- Holds the rear bearing of a robot arm's roll shaft inside a fixed sheet-metal drum.
- Datum: the bearing's front face, on the shaft's axis; distances run backward.
- Bearing: 25 × 37 × 7, inner ring 28.8 across. It comes in from the front.
- The shaft ends in a 12 mm nose with a magnet, 12 behind the datum. An angle sensor's board, on two 2.2 mm tapping screws 14 apart and 20 off the axis, seats 15 behind the datum.
- Drum: 106 inside, 2 thick, rolled and welded, so not quite round. Saddles grip it above and below. A 4.2 mm tapping screw comes in radially through each, 7.5 behind the datum.
- Load: about 740 N, up or down, and about 440 N sideways, when the arm snags.
- The sensor's lead must get past. 40 a year.

The greater load is vertical, and so are the saddles, so the force should go straight from bearing to saddle. I make a solid disc 15 thick that touches the drum only at top and bottom, on pads of 20° at a diameter of 105.7. Elsewhere it is cut back by about 1, which leaves room for a drum that is out of round. At 740 N a pad bears with about 3 MPa. Sideways the pads hold little, so the two radial screws take the 440 N, 220 N each. Over 12 mm of thread that is 4.4 MPa on average, and some 25 MPa at the hole's mouth, about half of what PA12 bears.

Printed PA12 suits forty a year, and the bearing's seat is bored afterwards to 36.92 for a press fit. A relief of 33 behind it keeps the inner ring free, and a 20 hole leaves room for the nose.

Six holes of 22 lighten the disc and pass the lead. None lies straight above or below the shaft, where the two radial screws need solid nylon. The sensor's screw holes are in the back face.

The model, in build123d:

```python
"""Drum bulkhead. x runs forward along the shaft's axis, and z up; the datum, the bearing's front face, lies at x = -45."""

import math
from collections import namedtuple
from build123d import *

CUT = Mode.SUBTRACT
X, Y, Z = Vector(1, 0, 0), Vector(0, 1, 0), Vector(0, 0, 1)
LEAD_IN = 0.5  # chamfer at the mouth of seats and pockets
PLAY, TIGHT = 0.3, 0.08  # between printed pieces; of a press fit in reamed nylon
PILOT = {2.2: 1.7, 2.9: 2.3, 4.2: 3.3}  # for thread-forming screws


def polar(radius, angle):
    return radius * math.cos(math.radians(angle)), radius * math.sin(math.radians(angle))


def at(point, way=Z, across=None):
    """A place whose z points along way."""
    way = Vector(way)
    return Location(Plane(point, x_dir=across or (Y if abs(way.X) > 0.9 else X - way * (X.dot(way) / way.dot(way))), z_dir=way))


def outline(corners):
    """A face from corners (u, v), or (u, v, radius) where one is rounded."""
    with BuildSketch(mode=Mode.PRIVATE) as sketch:
        area = sum(a[0] * b[1] - b[0] * a[1] for a, b in zip(corners, [*corners[1:], corners[0]]))
        Polygon(*[c[:2] for c in (corners if area > 0 else corners[::-1])], align=None)
        for radius in sorted({c[2] for c in corners if c[2:] and c[2]}):
            spots = [Vector(c[:2]) for c in corners if c[2:] and c[2] == radius]
            fillet([v for v in sketch.vertices() if any((Vector(v) - s).length < 1e-4 for s in spots)], radius)
    return sketch.sketch


def rectangle(u0, u1, v0, v1, radius=0):
    return [(u0, v0, radius), (u1, v0, radius), (u1, v1, radius), (u0, v1, radius)]


def turned(profile, places=(Location(),), mode=Mode.ADD):
    """Revolves a profile of (radius, height) about the z of each place."""
    solid = Solid.revolve((Plane.XZ * outline(profile)).face(), 360, Axis.Z)
    add([solid.moved(place) for place in places], mode=mode)


def rod(d, start, end, places=(Location(),), mode=Mode.ADD, edge=0):
    """A cylinder along the z of each place; edge chamfers both ends."""
    low, high, r = min(start, end), max(start, end), d / 2
    side = [(r - edge, low), (r, low + edge), (r, high - edge), (r - edge, high)] if edge else [(r, low), (r, high)]
    turned([(0, low), *side, (0, high)], places, mode)


def bore(places, *steps, lead=0):
    """Sinks a stepped hole, (diameter, depth) by (diameter, depth), against the z of each place."""
    r = steps[0][0] / 2
    profile, top = ([(0, 0), (r + lead, 0)], -lead) if lead else ([(0, 0)], 0)
    for d, depth in steps:
        profile += [(d / 2, top), (d / 2, -depth)]
        top = -depth
    turned([*profile, (0, top)], places, CUT)


def sector(place, section, start, end, mode=Mode.ADD):
    """Revolves a section (r0, r1, z0, z1) about the z of a place, from one angle to the other."""
    add(Solid.revolve((Plane.XZ * outline(rectangle(*section))).face(), end - start, Axis.Z).moved(place * Rot(0, 0, start)), mode=mode)


def spots(points, level=0, way=Z):
    return [at((u, v, level), way) for u, v in points]


Bearing = namedtuple("Bearing", "bore outside width land")  # land: the inner ring's outside
BEARING_6805 = Bearing(25, 37, 7, 28.8)
CHEEK_X = (55, 70)
DRUM_D = 110
DRUM_T = 2
DRUM_SPIGOT = DRUM_D - 2 * DRUM_T - 2 * PLAY
DRUM_EASE, DRUM_PAD = 1.2, 10  # the rolled drum springs onto pads of this half angle; between them it has room to be out of round, and for its weld
ROLL_AXIS = at((0, 0, 0), X, -Z)  # angles about it count from the bottom toward +y
SEAT_WALL, SEAT_RELIEF = 15, 33  # every wall that holds a 6805
SHAFT_SPAN = 114  # over both bearings
ROLL_SHAFT_X = CHEEK_X[0] + BEARING_6805.width
BULKHEAD_X = ROLL_SHAFT_X - SHAFT_SPAN + BEARING_6805.width
BULKHEAD_SEAT = at((BULKHEAD_X, 0, 0), X)
SADDLE_SCREW_X = BULKHEAD_X - SEAT_WALL / 2
ENCODER_HOLES = [(-20, 7), (-20, -7)]
ROLL_ENCODER = at((BULKHEAD_X - SEAT_WALL, 0, 0), -X, Z)


def ease_drum(start, end, pads, outside=False):
    """Cuts a seat of the drum back between its pads."""
    r = DRUM_D / 2 - 1 if outside else DRUM_D / 2 - DRUM_T - DRUM_EASE
    for a, b in zip(pads, [*pads[1:], pads[0] + 360]):
        sector(ROLL_AXIS, (r, r + DRUM_EASE + 1, start, end), a + DRUM_PAD, b - DRUM_PAD, CUT)


def shaft_seat(place, through, tight=TIGHT):
    """The seat of a 6805, relieved under its inner ring."""
    bore([place], (BEARING_6805.outside - tight, BEARING_6805.width), (SEAT_RELIEF, BEARING_6805.width + 1), (through, SEAT_WALL), lead=LEAD_IN)


def encoder_seat(place):
    bore([place * p for p in spots(ENCODER_HOLES)], (PILOT[2.2], 7.5))


def drum_spot(x, angle):
    """A place on the drum's outside, by its angle from the bottom toward +y."""
    down, side = polar(1, angle)
    return at((x, side * DRUM_D / 2, -down * DRUM_D / 2), (0, side, -down), X)


x0, axis = BULKHEAD_X - SEAT_WALL, [at((0, 0, 0), X)]
with BuildPart() as part:
    rod(DRUM_SPIGOT + PLAY, x0, BULKHEAD_X, axis, edge=1)
    ease_drum(x0, BULKHEAD_X, (0, 180))
    shaft_seat(BULKHEAD_SEAT, 20)
    encoder_seat(ROLL_ENCODER)
    rod(22, x0, BULKHEAD_X, [at((0, *polar(36, a)), X) for a in (0, 45, 135, 180, 225, 315)], CUT)
    bore([drum_spot(SADDLE_SCREW_X, a) for a in (0, 180)], (PILOT[4.2], 16))

result = part.part
```
